- Shaft of a 2.5 kW servo motor, 33 Nm peak, about 3,000 rpm. Distances run to the rear from the motor's mounting face.
- Gear: blind bore 24 mm with an 8 mm keyway, from −10 to −47 mm; the shaft reaches into it to −45 mm.
- Shaft seal for 30 mm, from −7 to 0.
- Front ball bearing 30 × 62 × 16, from 8 to 24 mm; it locates the shaft.
- Magnet rotor: bore 34 mm, from 40 to 87 mm, pressed on.
- Rear ball bearing 20 × 47 × 14, from 107 to 121 mm.
- Brake hub: bore 17 mm with a 5 mm keyway, from 127 to 153 mm, 16 Nm.
- Resolver rotor: bore 12 mm, from 154 to 170 mm.
- 300 a year.

Everything on this shaft has to slide on from one end or the other, so I start with a 40 mm collar from 24 to 40 mm. The front bearing comes up against it from the front, the rotor from the rear.

Behind the collar the lands only get smaller: 34.05 for the rotor's press fit, 27, 20 for the bearing, 17 for the brake hub and 12 for the resolver. No part scrapes over another's seat.

The driving end is 24 mm thick, with a keyway 8 wide, 4 deep and 22 long. At 33 Nm the key presses with 33,000 / 12 = 2,750 N on 14 × 3 mm of the gear, or 65 MPa. The brake's keyway is 3 mm deep. Even a 14 mm core there sees only 30 MPa of shear at 16 Nm.

42CrMo4 is turned between chuck and centre; the driving end and the seats of bearings and rotor are ground. The front end has an M8 thread.

The part in FreeCAD (millimetres):

```python
"""Wrist motor shaft."""

import math
import FreeCAD as App
import Part
from FreeCAD import Vector

PRESS = 0.05  # interference of a press fit
PITCH = {3: 0.5, 4: 0.7, 5: 0.8, 6: 1, 8: 1.25, 10: 1.5, 12: 1.75, 16: 2, 20: 2.5}
DRILL_POINT = 0.3  # height of a 118 degree point, in diameters
X, Z = Vector(1, 0, 0), Vector(0, 0, 1)


def tapped(z, size, thread):
    """A tapped hole, whose thread runs out over the tap's lead."""
    pitch = PITCH[size]
    d = math.floor(10 * (size - pitch) + 0.01) / 10
    depth = thread + 3 * pitch
    return spun([(0, z), (size / 2, z), (size / 2, z + thread), (d / 2, z + depth), (0, z + depth + DRILL_POINT * d)])


def spun(corners):
    """The solid of revolution of an outline (radius, height)."""
    points = [Vector(r, 0, z) for r, z in corners]
    face = Part.Face(Part.makePolygon(points + points[:1]))
    return face.revolve(Vector(0, 0, 0), Z, 360)


def steps(*lands, ends):
    """The outline (radius, height) of lands (diameter, from, to) on a shaft, each outer corner chamfered."""
    points = []
    for k, (d, start, end) in enumerate(lands):
        before, after = (lands[i][0] if 0 <= i < len(lands) else 0 for i in (k - 1, k + 1))
        points += [(d / 2 - ends, start), (d / 2, start + ends)] if d - before > 2.5 * ends else [(d / 2, start)]
        points += [(d / 2, end - ends), (d / 2 - ends, end)] if d - after > 2.5 * ends else [(d / 2, end)]
    return points


HOUSING = 112
CASE = 160
FRONT_BORE, FRONT_WIDTH = 30, 16
REAR_BORE, REAR_WIDTH = 20, 14
SHAFT_D, SHAFT_L = 24, 45
KEY = (8, 7, 22)
BRAKE_KEY = (5, 5, 20)
PILOT_L = 8
BEARING_Z = 8
STATOR_Z = 40
SPIGOT_L = 5
RESOLVER = (37, 56, 16, 12)  # body, flange, length, shaft
KEYWAY_DEPTH = {5: 3, 8: 4, 10: 5}

brake_floor = HOUSING + REAR_WIDTH
brake_top = CASE - 6
rear_z = HOUSING - SPIGOT_L

shaft_lands = [
    (SHAFT_D - 0.03, -SHAFT_L, -PILOT_L - 1),
    (FRONT_BORE + 0.01, -PILOT_L - 1, BEARING_Z + FRONT_WIDTH),
    (FRONT_BORE + 10, BEARING_Z + FRONT_WIDTH, STATOR_Z),
    (FRONT_BORE + 4 + PRESS, STATOR_Z, HOUSING - 25),
    (REAR_BORE + 7, HOUSING - 25, rear_z),
    (REAR_BORE + 0.01, rear_z, brake_floor + 1),
    (REAR_BORE - 3.02, brake_floor + 1, brake_top),
    (RESOLVER[3] - 0.03, brake_top, brake_top + RESOLVER[2]),
]


def key_seat(key, d, start):
    """Keyway to DIN 6885 on the +x side of a shaft of diameter d."""
    w, _, length = key
    radius = w / 2 - 0.01
    floor = d / 2 - KEYWAY_DEPTH[w]
    y = w / 2 - radius
    low, high = start + radius, start + length - radius

    arcs = []
    for k, (cy, cz) in enumerate([(y, high), (-y, high), (-y, low), (y, low)]):
        angles = [math.radians(90 * k + a) for a in (0, 45, 90)]
        arcs.append([Vector(floor, cy + radius * math.cos(a), cz + radius * math.sin(a)) for a in angles])

    edges = []
    for arc, following in zip(arcs, arcs[1:] + arcs[:1]):
        edges.append(Part.Arc(*arc).toShape())
        edges.append(Part.LineSegment(arc[2], following[0]).toShape())
    return Part.Face(Part.Wire(edges)).extrude(X * KEYWAY_DEPTH[w])


shaft = spun([(0, -SHAFT_L), *steps(*shaft_lands, ends=0.8), (0, brake_top + RESOLVER[2])])
shaft = shaft.cut(tapped(-SHAFT_L, 8, 18))

# in the shaft's end, and under the brake's hub
shaft = shaft.cut(key_seat(KEY, SHAFT_D, 10 - SHAFT_L))
shaft = shaft.cut(key_seat(BRAKE_KEY, REAR_BORE - 3, brake_floor + 5))

result = shaft
Part.show(result)
```
